- Last length of a cranked arm that carries a guide wheel against a pallet load.
- Datum: the point where its centreline meets that of the tube before it; x runs outward, z up. That tube is 35 mm square and arrives along the direction (240, −144, 62.5).
- At x = 180 an upright post, 20 mm across, slides through for height setting. An M8 clamping screw presses on it from the −y side; it turns in an M8 nut that is welded to the outside of that wall, over the screw's hole.
- A trade plug for 35 mm square tube closes the free end and reaches 13 mm inside. It must not touch the post.
- Load: 250 N on the wheel, up to 161 mm below the arm's centreline, with 227 N of it along the arm.
- Needed: 400 a year, for indoor use.

The joint and the end plug both suit 35 mm square tube, so the arm is sawn from it, in S235 with a 2.5 mm wall.

The two tubes meet at 33.2°. Each is cut at half of that, 16.6°, in a compound mitre, so that their sections match all round for the weld.

The post passes through 20.3 mm holes in the top and bottom walls, which guide it at two heights. One 9 mm hole in the side wall lets the clamping screw through. The holes make the weakest section: 227 N × 161 mm = 36.5 Nm on about 1,550 mm³ gives 24 MPa.

The tube runs 32 mm past the post's axis. With the plug 13 mm inside, 9 mm stays free between plug and post.

The model, in build123d:

```python
"""Outer arm."""

from build123d import *

X, Y, Z = Vector(1, 0, 0), Vector(0, 1, 0), Vector(0, 0, 1)


def at(point, axis=Z, across=None):
    """A place whose z points along the axis."""
    return Plane(Vector(point), x_dir=across, z_dir=axis).location


BOX_TOP = 199
ARM, ARM_T, ARM_R, ARM_HIGH, ARM_TIP, CLAMP_HOLE = 35, 2.5, 4, 244, 32, 9
ARM_LOW = BOX_TOP - ARM / 2
ARM_SWEEP = 25
ARM_OUTER = 180
CRANK = Vector(240, -144, ARM_HIGH - ARM_LOW)
CRANK_AXIS, CRANK_ANGLE = Axis((0, 0, 0), X.cross(CRANK)), X.get_angle(CRANK)
ARM_CUTS = [X.rotate(Axis.Z, -ARM_SWEEP), *(X.rotate(CRANK_AXIS, s * CRANK_ANGLE / 2) for s in (1, -1))]  # normals of the whole arm's cuts; the second is this tube's mitre, and the others are not used here
POST_D = 20


def box_section(width, height, wall, radius):
    with BuildSketch(mode=Mode.PRIVATE) as section:
        RectangleRounded(width, height, radius)
        RectangleRounded(width - 2 * wall, height - 2 * wall, radius - wall, mode=Mode.SUBTRACT)
    return section.sketch


def arm_tube(length, start, end):
    """Square tube along x, each end cut square to the given normal."""
    with BuildPart() as tube:
        with BuildSketch(Plane.YZ.offset(-ARM)):
            add(box_section(ARM, ARM, ARM_T, ARM_R))
        extrude(amount=length + 2 * ARM)
        split(bisect_by=Plane((0, 0, 0), z_dir=start))
        split(bisect_by=Plane((length, 0, 0), z_dir=end), keep=Keep.BOTTOM)
    return tube.part


with BuildPart() as arm:
    add(arm_tube(ARM_OUTER + ARM_TIP, ARM_CUTS[1], X))
    with Locations((ARM_OUTER, 0)):
        Hole(POST_D / 2 + 0.15)
    with Locations(at((ARM_OUTER, -ARM / 2, 0), -Y)):
        Hole(CLAMP_HOLE / 2, ARM_T + 1)

result = arm.part
```
